Game pieces swept into a robot's collecting pocket must not jump out at the top. Design the roof.

Datum: the axis of a 6.35 mm round spacer that joins the pocket's side plates, which stand 146 mm apart.
- The pocket's back is a flat face 6 mm behind this axis; its floor is 68 mm below.
- A sweeper shaft, 15.9 mm thick, turns 110.5 mm ahead of the axis and 16.5 mm above it.
- Six rubber tubes, 8 mm thick, swing from the shaft through the roof's space, at 15.5, 38.5, 61.5, 84.5, 107.5 and 130.5 mm from one plate.
- The sweeper's motor, 25 mm thick, reaches 58 mm in from the other plate, above the roof. Its axis is parallel to the datum, 8 mm ahead of it and 26.5 mm above it.
- Pieces: 51 mm cubes and 70 mm balls. Both must fit beneath, and neither may escape.
- The sweeper can press a piece upward with about 10 N.
- One roof, to be fitted without screws.

The tubes need open paths, so the roof is a comb. Three fingers, 5 mm wide, stand midway between tubes at 27, 73 and 119 mm from the plate, with 5 mm clear on each side. The gaps between them are 41 mm, too narrow for a 51 mm cube.

The fingers reach 100 mm and stop about 4 mm short of the sweeper shaft. They rise by 6 degrees toward the mouth, so the height under them grows from about 72 to 85 mm and a 70 mm ball rolls in freely.

A beam across the pocket joins them, with five lugs threaded on the spacer. The lugs' backs lean on the pocket's back face above and below the spacer, which stops the roof turning without a screw. The finger at 119 mm passes about 1.3 mm under the motor, which is 24.4 mm thick there.

The roof is 145.6 mm long, which leaves 0.2 mm of play at each plate. At the full 146 mm, a print that comes out slightly long would hold the plates off the spacer's ends.

I print it in PETG, flat on its top, so that the layers run along the fingers. At 10 N on the tip, the 9 mm deep finger root sees about 13 MPa.

The model, in OpenSCAD:

```openscad
// Head hood. Roofs the pocket with fingers between the tubes. It sits on a spacer, the Y axis, and its lugs lean on the pocket's back.
// X runs along the fingers, which rise 6 degrees as fitted, and Z points down, to the pocket's floor. The plate from which tubes and fingers are measured is at Y = -46.48.

$fn = 96;
eps = 0.01;

THIN = 1.52;
FORK_NEAR = -24;
FORK_STEP = 24;
BOSS_Y = FORK_NEAR - FORK_STEP;
HEAD_GAP = 146;  // two 70 mm balls side by side
HEAD_NEAR = BOSS_Y + THIN;
HEAD_FAR = HEAD_NEAR + HEAD_GAP;
SPACERS = [[60, 43], [60, -18]];
SPACER_D = 6.35;
FLOOR_T = 1;
FLOOR_BACK = 53;
TUBE_PITCH = 23;
TUBES = [for (k = [0:5]) HEAD_NEAR + HEAD_GAP / 2 + TUBE_PITCH * (k - 2.5)];  // place along the shaft
HOOD_TILT = 6;
HOOD_TOP = -12;
HOOD_BEAM = 7.5;
FINGER_LEN = 100;
FINGER_W = 5;
HOOD_PLAY = 0.2;  // at each plate, so that a long print doesn't hold them off the spacer
FINGERS = [for (k = [0:2:5]) TUBES[k] + TUBE_PITCH / 2];

// The plane at that Y, drawn on in X and Z; it faces -Y.
module side(y) {
    translate([0, y, 0]) rotate([90, 0, 0]) children();
}

function xy(c) = [c[0], c[1]];
function unit(v) = v / norm(v);

// Points of the arc that rounds the convex corner b between a and c, counterclockwise.
function rounded(a, b, c, r) =
    let (
        u = unit(a - b),
        v = unit(c - b),
        half = acos(u * v) / 2,
        centre = b + unit(u + v) * r / sin(half),
        from = b + u * r / tan(half) - centre,
        start = atan2(from[1], from[0]),
        sweep = 180 - 2 * half,
        steps = ceil($fn * sweep / 360)
    )
    [for (i = [0:steps])
        let (t = start + sweep * i / steps)
        centre + r * [cos(t), sin(t)]];

// A polygon through corners [x, y] or [x, y, radius], counterclockwise.
module outline(corners) {
    n = len(corners);
    polygon([for (i = [0:n - 1])
        each len(corners[i]) == 3
            ? rounded(xy(corners[(i + n - 1) % n]), xy(corners[i]), xy(corners[(i + 1) % n]), corners[i][2])
            : [corners[i]]]);
}

top = HOOD_TOP;
function back(z) = [(FLOOR_BACK + FLOOR_T + 0.1 - SPACERS[1][0] - z * sin(HOOD_TILT)) / cos(HOOD_TILT), z];
near = HEAD_NEAR + HOOD_PLAY;
far = HEAD_FAR - HOOD_PLAY;

module beam() {
    side(far) linear_extrude(far - near)
        outline([back(top), [7, top], [7, top + HOOD_BEAM], back(top + HOOD_BEAM)]);
}

module lug() {
    linear_extrude(FINGER_W, center = true)
        outline([back(top), [7, top], [7, 2], [2, 7], back(10)]);
}

module finger() {
    linear_extrude(FINGER_W, center = true)
        outline([[0, top], [FINGER_LEN, top, 1], [FINGER_LEN, top + 5, 2], [12, top + 9], [7, 2], [0, 2]]);
}

difference() {
    union() {
        beam();
        for (y = concat([near + FINGER_W / 2], FINGERS, [far - FINGER_W / 2]))
            side(y) lug();
        for (y = FINGERS)
            side(y) finger();
    }
    side(far + eps) cylinder(d = SPACER_D + 0.3, h = far - near + 2 * eps);
}
```
